Finger and thumb open a small drawer by this knob, and may tug it with 70 N when the drawer sticks. It seats on a domed washer 3 mm high, with a flat 7 mm across and a 3.8 mm hole; behind that come 7.5 mm of wood with a 3.5 mm hole, then a counterbore 4.5 mm deep, holding two 0.5 mm washers and a 2.4 mm high M3 nut. Nothing may stand past the drawer front's inner face, 15 mm behind the seat. The shop has no dies, and needs 600 a year.

Everything here is round, so the knob is turned in one piece from copper bar and tumbled smooth. One piece means that no joint can work loose.

The stack under the seat adds up to 3 + 7.5 + 1 + 2.4 = 13.9 mm. A 14.5 mm shank fills the nut and still ends 0.5 mm below the inner face. It is 3 mm thick for the M3 thread, with a 0.4 mm chamfer to start the nut; 70 N on the thread's 5 mm² stress area is 14 MPa.

The head is an 8.5 mm ball, reaching 11.25 mm out from the seat. Behind it a 4 mm neck gives the fingertips a hold, and its 1.5 mm hollow lets a round-nosed tool in. The 6 mm collar sits within the 7 mm flat and covers the 3.8 mm hole.

CAD program (OpenSCAD, mm):

```openscad
// Knob.

$fn = 96;

KNOB_D = 8.5;
KNOB_OUT = 7;
COLLAR_D = 6;
NECK_D = 4;
NECK_R = 1.5;
SHANK_D = 3;
SHANK_L = 14.5;
LEAD_IN = 0.4;
BALL = [0, KNOB_OUT];
COVE = [
    NECK_D / 2 + NECK_R,
    KNOB_OUT - sqrt(pow(KNOB_D / 2 + NECK_R, 2) - pow(NECK_D / 2 + NECK_R, 2))
];
COLLAR = [COLLAR_D / 2, COVE.y - sqrt(pow(NECK_R, 2) - pow(COVE.x - COLLAR_D / 2, 2))];

// Directions from the ball to the cove, and from the cove to the collar
THROAT_A = atan2(COVE.y - BALL.y, COVE.x - BALL.x);
COLLAR_A = atan2(COLLAR.y - COVE.y, COLLAR.x - COVE.x) + 360;

// Points along an arc from angle a to angle b, without the first one
function arc(centre, r, a, b) =
    let (n = ceil(abs(b - a) / 360 * $fn))
    [for (i = [1:n]) let (t = a + (b - a) * i / n) centre + r * [cos(t), sin(t)]];

module knob() {
    rotate_extrude()
        polygon(concat(
            [
                [0, -SHANK_L],
                [SHANK_D / 2 - LEAD_IN, -SHANK_L],
                [SHANK_D / 2, -SHANK_L + LEAD_IN],
                [SHANK_D / 2, 0],
                [COLLAR_D / 2, 0],
                COLLAR
            ],
            arc(COVE, NECK_R, COLLAR_A, THROAT_A + 180),
            arc(BALL, KNOB_D / 2, THROAT_A, 90)
        ));
}

knob();
```
